Wanted: the shaft that takes a motor's torque, 1.1 N m at peak and up to 2,000 rpm, to a wave generator. Distances run forward from the rear bearing's rear face.

- Rear bearing: 8 mm bore, 0 to 5, pressed on.
- Rotor hub: 10 mm H7 bore, 13.7 to 23.2, fitted from the rear; pressed, keyed, with a 10 x 1 circlip behind.
- Front bearing: 10 mm bore, 26.2 to 32.2, pressed on from the front. It takes 83 N of thrust either way.
- Seal sleeve: 10 mm bore, 32.2 to 41.7, slid on.
- Wave generator: 10 mm bore, 41.7 to 51.7, slid on and keyed. A 2.5 mm washer and an M4x8 screw clamp it and the sleeve against the front bearing.
- Magnet holder: 4 mm stem, 4 mm long, bonded into the rear end, with its shoulder against that end at -0.3.

Both keys are 3 x 3 x 8 mm, in line. 2,000 a year.

Pressed bearings and two keys in a 10 mm shaft call for a strong steel that can be ground: 42CrMo4, turned from quenched and tempered bar, with milled keyways and ground seats.

Each seat has its own size. The bearings press on 8.005 and 10.005 mm and the hub on 10.03 mm, while the nose is 9.99 mm so that sleeve and generator slide. Behind the hub's seat the shaft is 9.96 mm, so the hub passes freely until its last 9.5 mm.

A 13 mm collar, 3 mm long, parts hub and front bearing and gives both a shoulder. Reliefs 0.8 mm wide let the wheel run out at the shoulders; one lies across the front bearing's face, so the sleeve never meets the larger seat.

The nose ends 0.5 mm short of the generator's face. Without that gap the washer could meet the shaft first and clamp nothing.

The model, in FreeCAD:

```python
"""Motor shaft; heights from its rear end, which lies 0.3 behind the rear bearing's rear face."""

import math
import FreeCAD as App
import Part
from FreeCAD import Vector

EDGE = 0.3  # broken edges and small lead-ins
LEAD_IN = 0.5
TAP_RUN = 2  # pitches of thread past a screw's tip
SCREWS = {2: (3.8, 1.5, 0.4, 2.4), 2.5: (4.5, 2, 0.45, 2.9), 3: (5.5, 2.5, 0.5, 3.4), 4: (7, 3, 0.7, 4.5)}
END_SCREW = (4, 8)
COVER_H = 7.5
HOUSING_L = 34
STATOR_SEAT = 26
FRONT_SEAT = 40.5
STACK_L = 13
ROTOR_L = 14
FRONT_BEARING, REAR_BEARING = (10, 22, 6, 13.8, 14.4), (8, 16, 5, 10.6, 11.1)
CIRCLIP_GROOVE_W = 1.1
HUB_CLIP_GROOVE_D = 9.6  # DIN 471 10 x 1: a ring 1 thick in a groove 1.1 wide
WAVE_H = 0.9
KEY_W = 3
KEY_L = 8
KEY_IN_SHAFT = 1.8
CARRIER_FLOOR = 6
SHAFT_D, SHAFT_FREE_D, COLLAR_D, COLLAR_L = 10, 9.96, 13, 3
SHAFT_TAIL, SHAFT_SHORT = 0.3, 0.5  # past the rear bearing; short of the wave generator's front face, so that the end screw clamps
BEARING_GRIP, HUB_GRIP, SLIDE_PLAY = 0.005, 0.03, 0.01  # on the diameter: the middles of k5, s6 and g6
RELIEF_W = 0.8
RELIEF_DEPTH = 0.2
HUB_SHOULDER_L = 1
HUB_CUP_DEPTH = 10.5
WASHER_T = 2.5
STEM_D = 4
STEM_L = 4
BRIM_T = 2.5
SPLINE_W = 6.5
CAM_L = 10
INNER_RING_TOP = 17
BOARD_T = 1.6
BOARD_PROUD = 0.2
# Heights named Z_ run from the rear face of the cover behind the motor, 15.5 behind the shaft's rear end
Z_BRIM = COVER_H + HOUSING_L
Z_RING = Z_BRIM + BRIM_T
Z_SPLINE = Z_RING + INNER_RING_TOP
Z_BOARD = COVER_H - BOARD_PROUD
Z_CARRIER = Z_BOARD + BOARD_T
Z_STACK = COVER_H + STATOR_SEAT - STACK_L
Z_ROTOR = Z_STACK + (STACK_L - ROTOR_L) / 2
Z_HUB = Z_ROTOR - HUB_SHOULDER_L
Z_WAVE_WASHER = Z_CARRIER + CARRIER_FLOOR
Z_REAR_BEARING = Z_WAVE_WASHER + WAVE_H
Z_SHAFT = Z_REAR_BEARING - SHAFT_TAIL
Z_SLEEVE = COVER_H + FRONT_SEAT
Z_FRONT_BEARING = Z_SLEEVE - FRONT_BEARING[2]
Z_CAM_FACE = Z_SPLINE + SPLINE_W
Z_CAM = Z_CAM_FACE - CAM_L
SHAFT_L = Z_CAM_FACE - SHAFT_SHORT - Z_SHAFT
SHAFT_SHOULDER, HUB_SEAT_AT = SHAFT_TAIL + REAR_BEARING[2], Z_HUB + HUB_CUP_DEPTH - Z_SHAFT
COLLAR_END = Z_FRONT_BEARING - Z_SHAFT
COLLAR_AT, FRONT_SEAT_END = COLLAR_END - COLLAR_L, COLLAR_END + FRONT_BEARING[2]
KEYS_AT = (HUB_SEAT_AT + KEY_L / 2 + 0.2, Z_CAM - Z_SHAFT + KEY_L / 2 + 0.4)
STEM_HOLE_DEPTH = STEM_L + 1.5


def thread_depths(screw, grip):
    """Depth of the thread and of the drilled hole for a screw that first passes through grip."""
    d, length = screw
    thread = length - grip + TAP_RUN * SCREWS[d][2]
    return thread, thread + 1.6 * SCREWS[d][2]


END_THREAD = thread_depths(END_SCREW, WASHER_T + SHAFT_SHORT)


def chamfered(corners):
    """Points in the XZ plane through corners (diameter, height) or (diameter, height, chamfer)."""
    points, outline = [Vector(c[0] / 2, 0, c[1]) for c in corners], []
    for k, (corner, at) in enumerate(zip(corners, points)):
        neighbours = (points[k - 1], points[(k + 1) % len(points)])
        outline += [at + (other - at).normalize() * corner[2] for other in neighbours] if len(corner) > 2 else [at]
    return outline


def revolved(*corners):
    """Solid of a half section turned about z."""
    outline = chamfered(corners)
    section = Part.Face(Part.makePolygon(outline + [outline[0]]))
    return section.revolve(Vector(0, 0, 0), Vector(0, 0, 1), 360)


def drilled(d, depth, thread=None):
    """Solid of a blind hole below z = 0 with its drill point; thread: its diameter and depth."""
    point = (0, -depth - d / 2 / math.tan(math.radians(59)))
    mouth = [(thread[0], 0), (thread[0], -thread[1]), (d, -thread[1])] if thread else [(d, 0)]
    return revolved((0, 0), *mouth, (d, -depth), point)


def tapped(screw, depths):
    d = screw[0]
    return drilled(d - SCREWS[d][2], depths[1], (d, depths[0]))


def keyway(at):
    """Solid of a round-ended keyway on the +x side, centred at height at."""
    x, r = SHAFT_D / 2 - KEY_IN_SHAFT, KEY_W / 2
    low, high = at - KEY_L / 2 + r, at + KEY_L / 2 - r
    outline = Part.Wire([
        Part.LineSegment(Vector(x, r, low), Vector(x, r, high)).toShape(),
        Part.Arc(Vector(x, r, high), Vector(x, 0, high + r), Vector(x, -r, high)).toShape(),
        Part.LineSegment(Vector(x, -r, high), Vector(x, -r, low)).toShape(),
        Part.Arc(Vector(x, -r, low), Vector(x, 0, low - r), Vector(x, r, low)).toShape(),
    ])
    return Part.Face(outline).extrude(Vector(KEY_W, 0, 0))


NOSE_RELIEF_AT = FRONT_SEAT_END - RELIEF_W / 2  # across the bearing's face, so that the sleeve never meets the larger seat
SHAFT_SEATS = [(REAR_BEARING[0] + BEARING_GRIP, 0, SHAFT_SHOULDER - RELIEF_W), (SHAFT_D + HUB_GRIP, HUB_SEAT_AT, COLLAR_AT - RELIEF_W),
               (SHAFT_D + BEARING_GRIP, COLLAR_END + RELIEF_W, NOSE_RELIEF_AT), (SHAFT_D - SLIDE_PLAY, NOSE_RELIEF_AT + RELIEF_W, SHAFT_L)]
SHAFT_RELIEFS = [(REAR_BEARING[0] - 2 * RELIEF_DEPTH, SHAFT_SHOULDER - RELIEF_W), *[(SHAFT_D - 2 * RELIEF_DEPTH, at) for at in (COLLAR_AT - RELIEF_W, NOSE_RELIEF_AT, COLLAR_END)]]
HUB_CLIP_GROOVE = (HUB_CLIP_GROOVE_D, HUB_SEAT_AT - CIRCLIP_GROOVE_W)  # its ring keeps the hub on when heat eases the press fit

tail, hub_seat, front_seat, nose = (seat[0] for seat in SHAFT_SEATS)
shaft = revolved(
    (0, 0), (tail, 0, EDGE), (tail, SHAFT_SHOULDER), (SHAFT_FREE_D, SHAFT_SHOULDER), (SHAFT_FREE_D, HUB_SEAT_AT), (hub_seat, HUB_SEAT_AT + LEAD_IN),
    (hub_seat, COLLAR_AT), (COLLAR_D, COLLAR_AT), (COLLAR_D, COLLAR_END), (front_seat, COLLAR_END), (front_seat, FRONT_SEAT_END),
    (nose, FRONT_SEAT_END), (nose, SHAFT_L, EDGE), (0, SHAFT_L))
for d, at, width in [(*relief, RELIEF_W) for relief in SHAFT_RELIEFS] + [(*HUB_CLIP_GROOVE, CIRCLIP_GROOVE_W)]:
    shaft = shaft.cut(revolved((d, at), (COLLAR_D, at), (COLLAR_D, at + width), (d, at + width)))
for at in KEYS_AT:  # keyways, DIN 6885
    shaft = shaft.cut(keyway(at))
shaft = shaft.cut(tapped(END_SCREW, END_THREAD).translated(Vector(0, 0, SHAFT_L)))
shaft = shaft.cut(drilled(STEM_D, STEM_HOLE_DEPTH).rotated(Vector(0, 0, 0), Vector(1, 0, 0), 180))

result = shaft
Part.show(result)
```
